In a small outrunner motor, this ring carries fourteen magnets round the stator and closes their magnetic circuit. Heights are measured down from the cap's rim, on which the ring's top end seats. The cap is 27.9 mm across there, and its 25.23 mm spigot reaches 3 mm into the ring. The spigot is a comb: fourteen slots, 4.6 mm wide and open below, take the top 1.4 mm of the magnets. The magnets are 7.5 mm long, 4.5 mm wide and 0.35 g each. They lie from 1.6 to 9.1 mm down, with their outer faces on a 25.14 mm circle, and send about 1.2 T into the air gap. Fixed motor leads pass below from 11.5 mm down. The motor turns at 30,000 rpm under load and 46,900 rpm free on a full pack, outdoors in dry weather. Production needs 8,000 a year, four for each aircraft.

The ring has to conduct flux, so aluminium is out. Mild steel S235 does it at low cost. I turn and bore it from tube in one chucking, which keeps bore and outside concentric for balance, then paint it against rust with the bore and the top end masked, since a coat in the bore would fill the glue gap and spoil the press on the spigot.

The bore is 25.2 mm. That leaves 0.03 mm for glue behind the magnets and a light press on the spigot. The outside matches the cap at 27.9 mm, for a 1.35 mm wall. Half a magnet's flux, 2.25 x 7.5 mm at 1.2 T, turns into a 1.35 x 10.5 mm section at about 1.4 T if it spreads over the full length.

At 46,900 rpm the magnets press outward with about 100 N each. With the ring's own inertia, hoop stress is around 50 MPa, far below yield. The 10.5 mm length covers the magnets at both ends and stops about 1 mm above the leads. Small chamfers ease the spigot in and break the lower outside edge.

The part in build123d (millimetres):

```python
"""Flux ring. z points up, and the cap's rim, from which the brief measures down, is at z = 16 (RING_TOP)."""

from math import hypot
from build123d import *

BELL_D, RING_BORE, RING_Z, RING_TOP = 27.9, 25.2, 5.5, 16


def outline(points, plane=Plane.XY):
    """A polygon whose corners (x, y, radius) are rounded."""
    with BuildSketch(plane) as sketch:
        corners = [p[:2] for p in points]
        area = sum(a[0] * b[1] - a[1] * b[0] for a, b in zip(corners, corners[1:] + corners[:1]))
        Polygon(*(corners if area > 0 else corners[::-1]), align=None)
        for radius in sorted({p[2] for p in points if len(p) > 2} - {0}):
            fillet([v for v in sketch.vertices() if any(p[2:] == (radius,) and hypot(v.X - p[0], v.Y - p[1]) < 1e-4 for p in points)], radius)
    return sketch.sketch


profile = [(RING_BORE, RING_Z), (BELL_D - 0.6, RING_Z), (BELL_D, RING_Z + 0.3), (BELL_D, RING_TOP), (RING_BORE + 0.4, RING_TOP), (RING_BORE, RING_TOP - 0.2)]

with BuildPart() as part:
    revolve(outline([(d / 2, *rest) for d, *rest in profile], Plane.XZ), Axis.Z)

result = part.part
```
